- Closes a satellite's battery box over live terminals.
- Datum: centre of the box's rim, which is flat, 226 x 116 outside with corners of radius 4. The opening is 214 x 104.
- M3 threads in the rim at (±108, ±53), taking M3 x 8 cap screws.
- A silicone sheet 212 x 102 x 2 is bonded to the lid's inner face. The terminal screws end 2.3 mm below the rim, so 0.3 mm is left under the sheet.
- A hand may press on the lid with 50 N during assembly; the sheet should then not be pushed onto the terminals.
- At launch 8 g, afterwards vacuum. It has to come off for service.
- Above the rim 20 mm are free.
- Two a year.

A flat sheet is all that this needs, if it is stiff enough. Pressed in the middle with 50 N, a 2 mm aluminium plate that rests on all four edges of the 104 mm wide opening gives about 0.18 x 50 x 104² / (70,000 x 2³) = 0.17 mm. That is less than the 0.3 mm under the silicone. At 1.5 mm it would be 0.4 mm, and the sheet would bear on the terminals.

I cut it by laser from 5052-H32 sheet, outline and holes in one go. It follows the box's outer edge with the same 4 mm corners, so nothing stands out to catch a lead, and it rests on the full width of the rim. The four holes are 3.4 mm, so the screws find their threads without forcing. An M3 x 8 then has 6 mm of thread in the box. It needs no bends or ribs.

CAD program (OpenSCAD, mm):

```openscad
// Battery lid.

$fn = 96;

eps = 0.01;

CLEAR_3 = 3.4;  // clearance hole for M3, ISO 273 medium
BATTERY = [226, 116, 83];
BATTERY_LID_T = 2;

function corners_of(x, y) = [[-x, -y], [x, -y], [x, y], [-x, y]];

BATTERY_LID_SCREWS = corners_of(BATTERY[0] / 2 - 5, BATTERY[1] / 2 - 5);

// Rounded rectangle, centred.
module plate(w, h, r) {
    offset(r = r)
        square([w - 2 * r, h - 2 * r], center = true);
}

// Holes that go down through the thickness t.
module holes(points, d, t) {
    for (p = points)
        translate([p[0], p[1], -eps])
            cylinder(d = d, h = t + 2 * eps);
}

module battery_lid() {
    difference() {
        linear_extrude(height = BATTERY_LID_T)
            plate(BATTERY[0], BATTERY[1], 4);
        holes(BATTERY_LID_SCREWS, CLEAR_3, BATTERY_LID_T);
    }
}

battery_lid();
```
